A pair of mirrored arms straddles each frame of a sheet folding machine and carries its clamping jaw; this is the left one, and 16,000 are needed a year for outdoor use. Measured from the pivot, an M10 bolt through a bush that holds the arm's inner face 28.5 mm from the frame's middle, an 8 mm link pin lies 252 mm ahead and 11.9 mm below, and the jaw's top face lies 25 mm below, with M6 screws 357 and 377 mm ahead and 46 mm from the frame's middle. The sheet pushes up with 650 N per arm 472 mm ahead of the pivot, where the jaw should yield by less than 1 mm through the arm's bending, and a passing carriage overhangs the arm's front to 384 mm ahead of the pivot, 13 mm above it.

Stiffness decides this part. A bare web of 5 x 45 mm, loaded 220 mm beyond the link pin, would give 650 × 220² × 472 / (3 × 70,000 × 38,000) = 1.9 mm at the jaw's edge. A flange 31 mm wide at the bottom and a 9 x 7 mm bulb at the top raise the second moment from 38,000 to 107,000 mm⁴ and cut this to about 0.7 mm. At the pin's hole the stress is only some 34 MPa.

That section is constant, so the arm is extruded in 6061-T6, sawn to 425 mm and drilled. The same profile turned end for end makes its mirrored partner.

The flange doubles as the jaw's seat, 4.5 mm thick under the M6 screws, and ends in a small lip. The front is mitred at 50 degrees down to a 3 mm land, because a square end would stand in the carriage's way. The pivot hole is 10.2 mm, and the link pin's hole is 8.1 mm to keep lost motion small.

CAD program (build123d, mm):

```python
"""Left arm. The origin lies in the frame's middle plane, 474 mm ahead of the pivot and 66 mm below it; y points to the rear and z up."""

from math import cos, radians, sin, tan
from build123d import *

M5 = 5
M6 = 6
M8 = 8
M10 = 10
M16 = 16
CLEARANCE = {M5: 5.5, M6: 6.6, M8: 9, M10: 10.5, M16: 16.5}
FRAME_WIDTH = 56
ARM_FRONT, ARM_REAR = 81, 506
ARM_BOTTOM, ARM_TOP = 41, 86
ARM_MITRE, ARM_LAND, ARM_CORNER = 50, 3, 9
ARM_WEB, ARM_BULB, ARM_BULB_THICK = 5, 9, 7
ARM_FLANGE, ARM_FLANGE_THICK = 31, 4.5
ARM_LIP, ARM_LIP_THICK = 7, 3
ARM_GAP = FRAME_WIDTH + 1
ARM_SCREW_X, ARM_SCREW_Y = 46, (97, 117)
ARM_PIVOT = (474, 66)
PIVOT_HOLE = 10.2
LOCK_PIVOT = (226, 130)
CRANK = 26
LINK_LENGTH, LINK_LEAN = 50, 4.5  # the crank locks 3 degrees past dead centre
CRANK_PIN = (LOCK_PIVOT[0], LOCK_PIVOT[1] - CRANK)
ROD_BORE = 8.1
RIGHT = (1, 0, 0)
REAR = (0, 1, 0)


def step(start, angle, along, aside=0):
    """The point that lies so far along a slanted line, and so far to its left."""
    c, s = cos(radians(angle)), sin(radians(angle))
    return start[0] + along * c - aside * s, start[1] + along * s + aside * c


LINK_PIN = step(CRANK_PIN, 90 - LINK_LEAN, -LINK_LENGTH)


def facing(point, way):
    """A place whose z axis points the given way."""
    return Plane(point, x_dir=REAR if abs(way[0]) == 1 else RIGHT, z_dir=way).location


def outline(*corners):
    """A polygon whose corners with a third number are rounded to that radius."""
    with BuildSketch() as sketch:
        Polygon(*[corner[:2] for corner in corners], align=None)
        for u, v, *radius in corners:
            if radius:
                fillet(sketch.vertices().sort_by_distance((u, v, 0))[0], radius[0])
    return sketch.sketch


def arm_section():
    """A lipped angle with a bulb, as (x, z) from the middle of its frame."""
    inner, outer, edge = ARM_GAP / 2, ARM_GAP / 2 + ARM_WEB, ARM_GAP / 2 + ARM_FLANGE
    deck, lip, gutter, bulb = ARM_BOTTOM + ARM_FLANGE_THICK, ARM_BOTTOM + ARM_LIP, edge - ARM_LIP_THICK, outer + ARM_BULB
    return outline((inner, ARM_BOTTOM, 0.5), (edge, ARM_BOTTOM, 3), (edge, lip, 1.2), (gutter, lip, 1.2), (gutter, deck, 1), (outer, deck, 1),
                   (outer, ARM_TOP - ARM_BULB_THICK - 1, 2), (bulb, ARM_TOP - ARM_BULB_THICK, 2), (bulb, ARM_TOP, 2.5), (inner, ARM_TOP, 2.5))


def make_right_arm():
    mitre = (ARM_TOP - ARM_BOTTOM - ARM_LAND) * tan(radians(ARM_MITRE))
    side = outline((ARM_FRONT, ARM_BOTTOM), (ARM_REAR, ARM_BOTTOM), (ARM_REAR, ARM_TOP - ARM_CORNER), (ARM_REAR - ARM_CORNER, ARM_TOP),
                   (ARM_FRONT + mitre, ARM_TOP), (ARM_FRONT, ARM_BOTTOM + ARM_LAND))
    with BuildPart() as arm:
        extrude(Plane.XZ * arm_section(), -ARM_REAR)
        extrude(Plane.YZ * side, ARM_GAP + ARM_FLANGE, mode=Mode.INTERSECT)
        with Locations(facing((0, *ARM_PIVOT), RIGHT)):
            Hole(PIVOT_HOLE / 2)
        with Locations(facing((0, *LINK_PIN), RIGHT)):
            Hole(ROD_BORE / 2)
        with Locations(*[(ARM_SCREW_X, y, ARM_BOTTOM) for y in ARM_SCREW_Y]):
            Hole(CLEARANCE[M6] / 2)
    return arm.part


with BuildPart() as arm:
    add(mirror(make_right_arm(), Plane.YZ, mode=Mode.PRIVATE))

result = arm.part
```
